A door opening, 420 mm wide and 980 mm high, is cut in the foot of a lighting mast. A frame of two identical halves replaces the lost steel and forms the switchgear cabinet. Design one half. The shell's opening will follow your corners.

Distances are from the shaft's axis, heights from the middle of the opening.

- The shell is 8 mm thick. Its outside curves from about 344 mm at the middle of the opening to 273 mm at its sides.
- The door's gasket seats at 386 mm.
- The switchboard, 330 × 760 mm, goes in from the front, onto strips at 216 mm.
- Hinges 80 mm long are welded to one outer side, centred 275 mm up and down.

The gust stresses the shell here to 168 MPa. The opening cuts 3,650 mm² of wall, so up to 610 kN must pass round it. Outdoor use; 120 halves a year.

Each half is a U of S355 plate, 170 mm deep from the board's strips to the door's gasket. That depth also covers the curve of the shell: about 42 mm stands out in front, and 47 mm remains behind the wall at the sides.

The plate is 15 mm thick. The two sides then offer 2 × 15 × 170 = 5,100 mm² for the 3,650 mm² cut away. With 10 mm it would be 3,400 mm², less than was lost.

The corners have an inside radius of 160 mm, because a sharp corner would concentrate the stress in the shell. More radius would cost the hinges their seat: the straight side ends 315 mm from the middle, exactly where they end. The stress peak left at the corners is to be tested.

The plate is rolled at both ends. The halves meet at the middle of top and bottom, so the two welds lie away from the sides that carry the load.

The model, in OpenSCAD:

```openscad
// Hatch frame half.
// z = 0 is the edge at the board's strips, 216 mm from the shaft's axis; z runs out to the door, and y up from the middle of the opening.

$fn = 360;

hatch_w = 420;
hatch_h = 980;
hatch_depth = 170;
hatch_t = 15;
hatch_r = 160;  // wide corners ease the stress in the shell

module rounded_rectangle(width, height, r) {
    offset(r = r)
        square([width - 2 * r, height - 2 * r], center = true);
}

module box_section(width, height, wall, inside_r) {
    difference() {
        rounded_rectangle(width, height, inside_r + wall);
        rounded_rectangle(width - 2 * wall, height - 2 * wall, inside_r);
    }
}

// A bent U, open at x = 0, with its back at x = depth.
module u_section(depth, width, wall, inside_r) {
    intersection() {
        box_section(2 * depth, width, wall, inside_r);
        translate([0, -width / 2])
            square([depth, width]);
    }
}

linear_extrude(height = hatch_depth)
    u_section(hatch_w / 2, hatch_h, hatch_t, hatch_r);
```
